In a robot's forearm drive, a toothed belt turns the hollow input shaft of a reducer, and the wrist's wires pass through the middle. This is the driven wheel.

Datum: the shaft's end face, positive toward the reducer.
- Shaft: 40 mm outside, 29 mm bore, six M3 threads in its end on a 34.5 mm circle.
- A tube of 27 mm outside diameter, which turns only slowly with the forearm, runs through the shaft and must not be touched.
- Belt: HTD 5M, 9 mm wide, its middle at +3.5 mm. The driver has 24 teeth, and the speed must drop by 5:3.
- The driver has a flange on both sides of the belt.
- The reducer's housing starts at +16 mm.
- Motor peak torque 3.8 N m; wheel speed up to 2,100 rpm.
- The belt must be replaceable with the wheel in place.
- 400 a year.

24 teeth and 5:3 give 40 teeth, about 62.5 mm across the tips. That leaves 9 mm of metal between the tooth roots and the 40 mm shaft, so the wheel can sit over the shaft's end and carry the belt almost above it.

A 40 mm bore centres it. An inner web 5 mm thick lies against the shaft's end and takes six M3 screws. At peak the wheel carries 3.8 × 5/3 = 6.3 N m, or about 60 N a screw on that circle, which clamping friction holds easily. The web's bore is 29 mm like the shaft's, so the tube inside keeps 1 mm all round.

The toothed face is 11 mm wide for the 9 mm belt. Only the reducer side has a flange, 3 mm high; the other side is open, so a new belt slips on.

I turn it from 6061-T6 and mill the grooves and screw holes in one set-up.

The part in FreeCAD (millimetres):

```python
"""Hollow pulley. z = 0 is the flange's face on the reducer side, and z runs away from the reducer; the shaft's end face, the brief's datum, lies at z = 10.5."""

import math
import FreeCAD as App
import Part
from FreeCAD import Vector

CLEAR = {3: 3.4, 4: 4.5, 5: 5.5, 6: 6.6, 8: 9, 10: 11}
WAVE25_BORE = 29
BELT_PITCH = 5
BELT_LINE = 0.57
LARGE_TEETH = 40
TOOTH_WIDTH = 3.3
TOOTH_DEPTH = 2.2
PULLEY_FACE = 11
PULLEY_RIM = 1.5
TOOTH_TIP = 0.5  # HTD 5M: the pulleys' tips are rounded to clear the root of the belt's teeth
J4_SHAFT = 40
J4_SHAFT_CIRCLE = 34.5


def polar(r, angle, z=0):
    return Vector(r * math.cos(math.radians(angle)), r * math.sin(math.radians(angle)), z)


def circle(d, count, z):
    """Points of a bolt circle; they straddle the x axis."""
    return [polar(d / 2, 180 / count + 360 * k / count, z) for k in range(count)]


def turned(profile):
    """A solid of revolution about the z axis, from (radius, height) points."""
    points = [Vector(r, 0, z) for r, z in profile]
    face = Part.Face(Part.makePolygon(points + points[:1]))
    return face.revolve(Vector(0, 0, 0), Vector(0, 0, 1), 360)


def pulley_r(teeth):
    return round(teeth * BELT_PITCH / (2 * math.pi) - BELT_LINE, 2)


def pulley_outline(teeth, z):
    r = pulley_r(teeth)
    gap_r = TOOTH_WIDTH / 2
    gap_at = r - TOOTH_DEPTH + gap_r
    tip_at = r - TOOTH_TIP
    reach = gap_r + TOOTH_TIP
    # angle from the middle of a gap to the centre of the tip's rounding
    a = math.degrees(math.acos((gap_at**2 + tip_at**2 - reach**2) / (2 * gap_at * tip_at)))
    step = 360 / teeth

    edges = []
    for k in range(teeth):
        t = k * step
        gap = polar(gap_at, t, z)
        ends = []
        for angle in (t - a, t + a):
            tip = polar(tip_at, angle, z)
            inner = gap + (tip - gap) * (gap_r / reach)
            middle = tip + (polar(1, angle) + (gap - tip) * (1 / reach)).normalize() * TOOTH_TIP
            ends.append((polar(r, angle, z), middle, inner))
        (outer0, middle0, inner0), (outer1, middle1, inner1) = ends
        edges += [
            Part.Arc(outer0, middle0, inner0).toShape(),
            Part.Arc(inner0, polar(r - TOOTH_DEPTH, t, z), inner1).toShape(),
            Part.Arc(inner1, middle1, outer1).toShape(),
            Part.Arc(outer1, polar(r, t + step / 2, z), polar(r, t + step - a, z)).toShape(),
        ]
    return Part.Face(Part.Wire(edges))


r, seat, bore, end, c = pulley_r(LARGE_TEETH), J4_SHAFT / 2, WAVE25_BORE / 2, PULLEY_RIM + PULLEY_FACE, 0.4

# blank, with the flange's diameter over the full width
wheel = turned([(seat + c, 0), (r + 3, 0), (r + 3, end), (24, end), (24, end + 3), (bore, end + 3), (bore, end - 2), (seat, end - 2), (seat, c)])

# teeth
toothed = pulley_outline(LARGE_TEETH, PULLEY_RIM).extrude(Vector(0, 0, PULLEY_FACE))
ring = Part.makeCylinder(r + 4, PULLEY_FACE, Vector(0, 0, PULLEY_RIM)).cut(toothed)
wheel = wheel.cut(ring)

# chamfer on the teeth's free end
wheel = wheel.cut(turned([(r - c - 1, end + 1), (r + 1, end - c - 1), (r + 1, end + 1)]))

# screw holes
holes = [Part.makeCylinder(CLEAR[3] / 2, 7, p) for p in circle(J4_SHAFT_CIRCLE, 6, end + 3 - 6)]
wheel = wheel.cut(holes)

result = wheel
Part.show(result)
```
